Along the top rear edge of a 4 m robot packing cell runs one member that ties the roof together and helps to carry three hanging robots. Measured from its left end, posts stand under it at 25, 1,293, 2,633 and 3,971 mm; cross members 50 wide and 120 deep butt against its front face there and at 1,363 and 2,703; diagonals of the same section meet that face at 60° at 538, 1,798, 2,198, 3,058 and 3,458; 45° braces reach its underside 530 from each end, and two wall panels 410 wide meet its lower outer edge, centred on 1,328 and 2,668. Each diagonal brings up to 400 N, sag between posts must stay under 0.2 mm, the end walls stand 3,996 apart, the cell is hosed down daily, and 20 are needed a year.

Sag decides the section, since the loads are small. I take 304 box, 120 x 50 with a 5 mm wall, for the daily washing. It is as deep as the cross members, so the roof is flush above and below.

A bay of 1,340 mm holds at most two diagonals. With both loads at mid-span, 800 N x 1,340³ / (48 x 193,000 x 2.66 million mm⁴) = 0.08 mm. The stress is 268 N m / 44,000 mm³ = 6 MPa.

The bar is sawn square to 3,996 mm and everything is welded to it. It has no holes, so no water gets in along its length. But the end walls that cover its two ends are only stitch welded to the frame, so wash water would creep into open ends and couldn't drain. Each end therefore has a 304 plate of 40 x 110 x 3 mm, its corners rounded to 1 mm to fit the hollow, let in flush, welded all round and ground flat; the length stays 3,996 mm. Its rounded outer corners, 6 mm in radius, leave a groove for the weld along the wall panels' heads.

CAD program (CadQuery, mm):

```python
"""Rear rail."""

import cadquery as cq

CELL_L = 4000
SKIN = 2
BEAM_W, BEAM_H, RAIL_WALL = 50, 120, 5
CAP_T = 3  # closes a hollow section's open end

length = CELL_L - 2 * SKIN

rail = (
    cq.Workplane("XY")
    .box(length, BEAM_W, BEAM_H, centered=(False, True, True))
    .edges("|X")
    .fillet(RAIL_WALL + 1)
)

# a plate let in flush at each end, welded all round, keeps wash water out
cavity = (
    cq.Workplane("XY", origin=(CAP_T, 0, 0))
    .box(length - 2 * CAP_T, BEAM_W - 2 * RAIL_WALL, BEAM_H - 2 * RAIL_WALL, centered=(False, True, True))
    .edges("|X")
    .fillet(1)
)

result = rail.cut(cavity)
```
